- Keeps a 5 g video camera pressed forward into its cradle, without glue, in a small closed box.
- Datum: the inner corner between the box's back wall and floor; x forward, z up, in mm.
- The camera's rear board is a flat plane at x 10.5, from z 2.5 to 16.5.
- Guides leave a slot 3.2 wide, which runs along the floor to x 10.5 and up the back wall to z 13.
- When the lid is on, its lip ends at z 20 above the slot.
- The transmitter gives off about 1.2 W, so the board is warm and wants air.
- It must come out by hand once the lid is off.
- One per rover, 100 rovers a year.

A flat strip on edge can drop into the slot and fill the space between wall and board. It is 3 mm thick, with 0.1 mm of play on each side, and 19.8 mm high, so the lid's lip shuts it in with 0.2 mm to spare.

From back to front it measures 9.8 mm, 0.7 mm less than the space. Only two tapered noses reach that far. They touch the board near its lower and upper edges, which keeps it from tipping. The rest of the strip stands 4 mm back and leaves air behind the warm board.

A rigid strip needs 0.1 mm of play to drop in, so it does not press the camera, which can shift by as much. The back edge therefore stands 0.7 mm off the wall and carries soft foam tape 1 mm thick, which this gap squeezes by 0.3 mm. The tape is of polyurethane, which stays springy in the warmth. It is no wider than the strip and sticks to it alone, so it slides on the wall and comes out with the strip. A finger presses the strip back while its lower nose passes the board's top edge.

PETG suits the warmth better than PLA. Printed flat, the piece has its whole profile in every layer. The tape ends above a small chamfer at the lower rear corner, clear of the floor.

The part in CadQuery (millimetres):

```python
"""Camera keeper. It drops in behind the camera, whose back it touches with two noses, and the lid's lip shuts it in.

x = 0 is the back of the camera's rear board, y = 0 the strip's middle and z = 0 the box's underside; the brief's datum lies at x -10.5, z 2.
"""

import cadquery as cq

TAPE_T = 1  # soft foam tape on the strip's back edge; it presses the camera forward
TAPE_SQUEEZE = 0.3  # by the box's back wall
LEAD_IN = 0.4
LAYER = 0.2
BOX_D = 25
BOX_H = 26
BOX_WALL = 2
LID_LIP = 4
LENS_Z = 11.5
LENS_BLOCK = 12
CAMERA_BACK = 0
KEEPER_T = 3
KEEPER_NOSE = 2

back, top, waist = BOX_WALL - BOX_D / 2 + TAPE_T - TAPE_SQUEEZE, BOX_H - LID_LIP - LAYER, CAMERA_BACK - 2 * KEEPER_NOSE
noses = [p for z in (LENS_Z - LENS_BLOCK / 2, LENS_Z + LENS_BLOCK / 2 - KEEPER_NOSE)
         for p in ((waist, z - KEEPER_NOSE), (CAMERA_BACK, z), (CAMERA_BACK, z + KEEPER_NOSE), (waist, z + 2 * KEEPER_NOSE))]
keeper = (
    cq.Workplane("XZ")
    .polyline([(back, BOX_WALL + LEAD_IN), (back + LEAD_IN, BOX_WALL), (waist, BOX_WALL), *noses, (waist, top), (back, top)])
    .close()
    .extrude(KEEPER_T / 2, both=True)
)

result = keeper
```
